Each claw of a sack gripper turns on a shaft and carries a row of fingers that reach under the sack. Two arms per claw connect the shaft to the finger row. Design that arm.

Datum: the shaft's axis; x points outward, away from the sack.
- Shaft: 20 mm, with a 6 mm cross hole along x for a spring pin 40 mm long.
- Finger row: two bars whose outer faces are at x = 42 mm, 72 and 140 mm below the axis, each with an M6 thread facing outward.
- The bars and fingers fill the space inside x = 42 from 60 mm below the axis down.
- Load: 180 N downward, at worst 117 mm inward of the axis.
- The claw swings 45 degrees open, several times a minute.
- 1,200 a year.

The arm has to leave the shaft, step outward round the bars and run down behind them. That is a flat shape, so it is laser-cut from 12.7 mm 6061-T6, then bored and drilled; no weld or bend can spoil the two bar positions.

The hub is 40 mm across, which matches the spring pin's length. The pin passes through hub and shaft and carries the torque.

The leg is 25 mm deep, from x = 42 to 67, and ends 12 mm below the lower screw. The weakest place is the upper screw hole, where 6.6 mm is missing from 12.7. In a leg 18 mm deep the load would make 180 x 168 = 30,200 N mm there, about 92 MPa. That is well below the alloy's yield, but it returns with every sack, and the hole's edge would see about 2.15 times as much, 198 MPa. Rising from zero each time, 6061-T6 endures only about 148 MPa in long service, so that leg would be a third over at the worst load, and could crack at this hole.

At 25 mm, 180 x 171.5 = 30,900 N mm makes 49 MPa, and about 105 MPa at the hole's edge. The screws are M6 x 40, and reach 15 mm into the bars.

Inner corners between hub and leg have 8 to 12 mm radii, because the load repeats on every sack.

CAD program (CadQuery, mm):

```python
"""Swing arm."""

import cadquery as cq

CLEAR = {3: 3.4, 4: 4.5, 5: 5.5, 6: 6.6, 8: 9, 10: 11, 12: 13.5, 16: 17.5}
LEAD_IN = 0.8
ROCKER_D = 20
CROSS_PIN_D = 6
ROCKER_HUB_R = 20
SWING_ARM_T = 12.7
SWING_ARM_W = 25
TINE_T = 7.938
TINE_OUT = 19
BAR_W = 19.05
BAR_DOWN = (72, 140)

BAR_IN = TINE_OUT + TINE_T / 2
ARM_IN = BAR_IN + BAR_W
ARM_OUT = ARM_IN + SWING_ARM_W
SWING_SCREWS = [(-down, SWING_ARM_T / 2) for down in BAR_DOWN]


def swing_arm_outline():
    """Corners (x, y, radius)."""
    low, r = -BAR_DOWN[1] - 12, ROCKER_HUB_R
    return [(-r, r, r - 1), (-r, -r, r - 1), (12, -r, 12), (ARM_IN, -48, 12), (ARM_IN, low, 3), (ARM_OUT, low, 6), (ARM_OUT, -34, 25), (r, -8, 8), (r, r, r - 1)]


outline = swing_arm_outline()
arm = cq.Workplane("XY").polyline([(x, y) for x, y, _ in outline]).close().extrude(SWING_ARM_T)
for x, y, radius in outline:
    corner = cq.selectors.NearestToPointSelector((x, y, SWING_ARM_T / 2))
    arm = arm.edges("|Z").edges(corner).fillet(radius)

# rocker bore, with a lead-in at the mouth
arm = arm.cut(cq.Workplane("XY", origin=(0, 0, -1)).circle(ROCKER_D / 2).extrude(SWING_ARM_T + 2))
arm = (
    arm.faces(">Z")
    .edges(cq.selectors.NearestToPointSelector((0, 0, SWING_ARM_T)))
    .chamfer(LEAD_IN)
)

# cross pin
arm = arm.cut(
    cq.Workplane("YZ", origin=(-30, 0, SWING_ARM_T / 2))
    .circle(CROSS_PIN_D / 2)
    .extrude(30 + ROCKER_HUB_R + 0.5)
)

# bar screws
arm = arm.cut(
    cq.Workplane("YZ", origin=(ARM_IN - 1, 0, 0))
    .pushPoints(SWING_SCREWS)
    .circle(CLEAR[6] / 2)
    .extrude(SWING_ARM_W + 2)
)

result = arm
```
